Eighteen round cross tubes tie the walls of a vibrating screen together. Both ends of each need a plate that bolts to the wall, so 1440 a year.

Take the tube's axis as datum. The tube is 108 mm in diameter with a 10 mm wall, and meets the plate square. The wall has four holes for M16 bolts at 130 mm along the screen by 95 mm in height, centred on the axis. Their lock nuts bear on the plate's inner side with 34.5 mm flanges. A ledge on the wall has its underside 77 mm above the axis.

A loaded tube carries 9.2 kN at 5.2 g. Each end therefore passes 4.6 kN to the wall, and up to 1.1 kN m if it is held rigidly, at 16 Hz. Welded frames go through a stress-relief furnace, and must then measure 1500 mm between the walls along every tube.

Bolted joints that shake stay tight only if their faces lie flat, and welding pulls plates out of flat. So the flange is laser-cut from S235 plate with stock to spare, then faced to 17 mm and drilled after the frame has been welded and relieved. That also brings the frame to 1500 mm.

The plate is 180 x 145 mm, which puts every bolt 25 mm from the nearest edges, outside the 17 mm radius of the nut's flange. Its top is 72.5 mm above the axis and clears the ledge by 4.5 mm.

The bolts lie 80.5 mm from the axis. Between the tube and a nut's flange, 80.5 - 54 - 17.25 = 9 mm remains for the weld. The end moment adds 1.1 kN m / (2 x 95 mm) = 5.8 kN to a bolt, little for an M16.

A 20 mm hole in the middle vents the tube in the furnace. The corners have a radius of 20 mm.

CAD program (FreeCAD, mm):

```python
"""Beam flange."""

import FreeCAD as App
import Part
from FreeCAD import Vector

END_T = 17  # end plates of all cross members, faced and drilled once their frame is welded
BEAM_BOLTS = (130, 95)
BEAM_FLANGE, BEAM_VENT_D = (180, 145, 20), 20  # length, height, corner radius; the hole vents the pipe
CLEAR = {6: 6.6, 8: 9, 10: 11, 12: 13.5, 16: 17.5, 20: 22}


def corners(length, height, x=0, y=0):
    return [(x + i * length / 2, y + j * height / 2) for i in (-1, 1) for j in (-1, 1)]


length, height, radius = BEAM_FLANGE
plate = Part.makeBox(length, END_T, height, Vector(-length / 2, -END_T / 2, -height / 2))
plate = plate.makeFillet(radius, [e for e in plate.Edges if abs(e.Length - END_T) < 1e-6])

holes = [Part.makeCylinder(BEAM_VENT_D / 2, END_T + 2, Vector(0, -END_T / 2 - 1, 0), Vector(0, 1, 0))]
for x, z in corners(*BEAM_BOLTS):
    holes.append(Part.makeCylinder(CLEAR[16] / 2, END_T + 2, Vector(x, -END_T / 2 - 1, z), Vector(0, 1, 0)))

result = plate.cut(holes)
Part.show(result)
```
